This output gear turns a robot vacuum's main brush at 1,350 rpm, with 0.2 N m when the brush jams, and must let the brush be pulled out without tools. Along its axis from the motor's mounting face, positive away from the brush, it runs in two ball bearings, 10 x 15 x 4 mm at 1.2 to 5.2 and 4 x 9 x 4 mm at 14.4 to 18.4; a PA6 pinion (module 0.6, 16 teeth, shift +0.3, at 9.4 to 13.7) drives it at half speed from 14.4 mm away, a wheel of 17.6 mm outside diameter turns with that pinion at 5.9 to 9.4, and the brush ends in a 5 mm ABS square, rounded 0.6 mm at its corners and drafted to 4.9 mm at its tip, that reaches from -3.6 to 1.6. The yearly number is 500,000.

Half speed and 14.4 mm between centres give 32 teeth of module 0.6. Acetal runs well against the PA6 pinion, and one moulding can join teeth, both journals and the coupling.

The coupling is a square socket, 5.25 mm at its mouth, so the brush slides in and out by hand. It overlaps the square by 3.4 mm. The square has play, so in a jam it turns a few degrees and bears near its four corners, at a lever of about 1.7 mm, with 200/(4 × 1.7) = 29 N each. ABS yields at about 40 MPa, so each corner beds in until a strip about 29/(40 × 3.4) = 0.2 mm wide carries this; the dent stays well under 0.1 mm deep, and the square still drives. The socket's corners reach 3.5 mm from the axis, which leaves 1.5 mm of wall inside the 10 mm bearing; a much smaller bearing would leave none.

The teeth are 3.9 mm wide and carry 0.2/0.0096 = 21 N at a jam. Shoulders of 10.8 and 5.2 mm bear on the inner rings only. The larger one clears the wheel beside the pinion by 14.4 - 8.8 - 5.4 = 0.2 mm, so it must not grow. The journals are 0.04 mm over size for a press fit and taper toward their tips, so the bearings start easily.

CAD program (CadQuery, mm):

```python
"""Roller gear."""

from math import acos, cos, degrees, pi, radians, sin, tan
import cadquery as cq

DRAFT = 0.6
LAND = 3                                    # tallest wall, teeth aside, that goes without draft
LAYERS = [(2.7, 5.5), (5.9, 9.4), (9.8, 13.7)]
PRESSURE_ANGLE, SHIFT, BACKLASH = 20, 0.3, 0.1
DRIVE_SQUARE = 5
CASE_BEARING, COVER_BEARING, BEARING_SEATS = (10, 15, 4), (4, 9, 4), (1.2, 14.4)  # bore, outside, width; where each begins
MODULE, COUNT = 0.6, 32


def polar(r, angle):
    return r * cos(radians(angle)), r * sin(radians(angle))


def teeth(module, count, shift):
    """An involute gear with a tooth on +x."""
    angle, pitch = radians(PRESSURE_ANGLE), module * count / 2
    base, tip, root = pitch * cos(angle), pitch + module * (1 + shift), pitch - module * (1.25 - shift)
    (foot, f), (middle, m), (tip, t) = [
        (r, degrees((pi / 2 + 2 * shift * tan(angle) - BACKLASH) / count + tan(angle) - angle - tan(acos(base / r)) + acos(base / r)))
        for r in (base, (base + tip) / 2, tip)]
    profile = cq.Workplane("XY", origin=(0, 0, low)).moveTo(*polar(root, -f))
    for k in range(count):
        a = 360 * k / count
        if k:
            profile = profile.lineTo(*polar(root, a - f))
        profile = (
            profile.lineTo(*polar(foot, a - f))
            .threePointArc(polar(middle, a - m), polar(tip, a - t))
            .lineTo(*polar(tip, a + t))
            .threePointArc(polar(middle, a + m), polar(foot, a + f))
            .lineTo(*polar(root, a + f))
        )
    return profile.close()


low, high = LAYERS[2]
inner, outer = BEARING_SEATS[0] + CASE_BEARING[2], BEARING_SEATS[1]
bottom, top = -1.8, outer + COVER_BEARING[2] - 0.2

# For each bearing's inner ring: a straight land at the shoulder, narrowing to the tip.
case_r, cover_r = CASE_BEARING[0] / 2 + 0.02, COVER_BEARING[0] / 2 + 0.02
case_shoulder, cover_shoulder = CASE_BEARING[0] / 2 + 0.4, COVER_BEARING[0] / 2 + 0.6
shaft = (
    cq.Workplane("XZ")
    .polyline([
        (0, bottom),
        (case_r - 0.12, bottom),
        (case_r, inner - LAND + 0.1),
        (case_r, inner),
        (case_shoulder - (low - inner) * tan(radians(DRAFT)), inner),
        (case_shoulder, low),
        (cover_shoulder, low),
        (cover_shoulder, outer),
        (cover_r, outer),
        (cover_r, outer + LAND - 0.1),
        (cover_r - 0.12, top),
        (0, top),
    ])
    .close()
    .revolve(360, (0, 0), (0, 1))
)

drive = (
    cq.Workplane("XY", origin=(0, 0, bottom))
    .placeSketch(cq.Sketch().rect(DRIVE_SQUARE + 0.25, DRIVE_SQUARE + 0.25).vertices().fillet(0.5))
    .extrude(low + 1 - bottom, taper=DRAFT)
)

result = teeth(MODULE, COUNT, -SHIFT).extrude(high - low).union(shaft).cut(drive)
```
